Behind a motor's resolver a nut spins at up to 6,800 rpm, and loose leads lie coiled next to it. They must never touch. One guard should serve four motor sizes, 10,000 a year. Heights are from the resolver's rear face.

- Resolver body: 36.8 mm across. The last 6 mm before its rear face are free to grip.
- Nut: 15 mm across its corners, up to 6.8 mm. The shaft ends at 7 mm.
- A socket 9 mm wide stands on the resolver's side, with a plug on it. They reach from 6.5 mm below the rear face to 1.5 mm above it.
- The leads lie in a loop whose inside radius is 20.5 mm.
- A cover closes over it. Its end wall is 9.9 mm up at the nearest; in the smallest motor a boss, 19 mm or more from the axis, comes down to 3.5 mm.
- It comes off by hand when the resolver is changed. No screws.
- Up to about 100 °C.

A cap pushed onto the resolver needs no fastener and comes off by hand. I mould it in PA6-GF30, which stays stiff when warm; 10,000 a year justify the tool.

The bore is 36.7 mm, 0.1 mm tight, over the 6 mm that are free. An inner step at that depth stops the cap on the resolver's rear face. The cover lies 0.4 to 1 mm behind it, so vibration can't work it off its 6 mm grip. That stop is needed: by 100 °C the bore has grown about 0.1 mm more than the steel resolver, and the grip can go slack.

At its rim the skirt is 1.8 mm thick and 40.3 mm across, just inside the loop of leads, which can rest against it. Above the grip the wall leans in to a closed top 21 mm across, and clears the boss in the smallest motor's cover by 0.7 mm. The whole cap is 15.5 mm high, and inside it clears the shaft's end by 1.1 mm.

One slot, 11 mm wide at the rim, is open downward and passes the 9 mm socket. It ends 5 mm above the rim, where the resolver's body closes it from behind. A slot that ran on up through the leaning wall would leave a window about 4 mm high and 10 mm wide above the resolver's rear face, where a loose lead can get in to the nut. Nothing needs the extra height: the socket's top is only 3.5 mm above the rim, and the plug stands outside the skirt, 20.6 mm from the axis. The slot narrows by 3° a side, and the outside of the skirt has the same draft, so the cap leaves the mould without slides.

The part in FreeCAD (millimetres):

```python
"""Resolver shield. z = 0 is its rim, 6 mm below the resolver's rear face; its closed top is up."""

import math
import FreeCAD as App
import Part
from FreeCAD import Vector

BORE_DRAFT = 3
LEAD_IN = 0.6
PLASTIC_FIT = 0.1
RESOLVER_D = 36.8
SHIELD_GRIP = 6
SHIELD_WALL = 1.8
SHIELD_H = 15.5
SHIELD_TOP_D = 21
SHIELD_SLOT = 11
SHIELD_SLOT_H = 5  # less than the grip, so that the resolver's body closes the slot from behind


def lean(depth, angle):
    return depth * math.tan(math.radians(angle))


def blends(corners):
    """For each corner (r, z) or (r, z, radius): where its arc starts, its middle and where it ends."""
    points, out = [Vector(c[0], 0, c[1]) for c in corners], []
    for k, corner in enumerate(corners):
        a = (points[k] - points[k - 1]).normalize()
        b = (points[(k + 1) % len(points)] - points[k]).normalize()
        r = corner[2] if len(corner) > 2 else 0
        if r:
            turn = a.getAngle(b)
            reach = r * math.tan(turn / 2)
            middle = points[k] + (b - a).normalize() * (r / math.cos(turn / 2) - r)
            out.append((points[k] - a * reach, middle, points[k] + b * reach))
        else:
            out.append((points[k], None, points[k]))
    return out


def half_section(corners):
    """Corners (r, z) of what is revolved about z."""
    arcs, edges = blends(corners), []
    for k, (start, middle, end) in enumerate(arcs):
        edges.append(Part.LineSegment(arcs[k - 1][2], start).toShape())
        if middle is not None:
            edges.append(Part.Arc(start, middle, end).toShape())
    return Part.Face(Part.Wire(edges))


def shield_corners():
    r, top = (RESOLVER_D - PLASTIC_FIT) / 2, SHIELD_TOP_D / 2
    outside = [(r + SHIELD_WALL, 0), (r + SHIELD_WALL - lean(SHIELD_GRIP + 2, BORE_DRAFT), SHIELD_GRIP + 2, 2), (top, SHIELD_H, 2), (0, SHIELD_H)]
    inside = [(0, SHIELD_H - 1.4), (top - 0.4, SHIELD_H - 1.4, 1), (r - 1.1, SHIELD_GRIP + 2, 1), (r - 0.9, SHIELD_GRIP), (r, SHIELD_GRIP, 0.4), (r, LEAD_IN), (r + LEAD_IN / 2, 0)]
    return outside, inside


def shield_slot():
    x, y = RESOLVER_D / 2 - 4, SHIELD_SLOT / 2
    wires = []
    for z in (0, SHIELD_SLOT_H):
        d = lean(z, BORE_DRAFT)
        x1, x2, w = x + d, x + 12 - d, y - d
        wires.append(Part.makePolygon([Vector(x1, -w, z), Vector(x2, -w, z), Vector(x2, w, z), Vector(x1, w, z), Vector(x1, -w, z)]))
    return Part.makeLoft(wires, True, True)


def make_resolver_shield():
    outside, inside = shield_corners()
    shield = half_section(outside + inside).revolve(Vector(0, 0, 0), Vector(0, 0, 1), 360)
    return shield.cut(shield_slot())


result = make_resolver_shield()
Part.show(result)
```
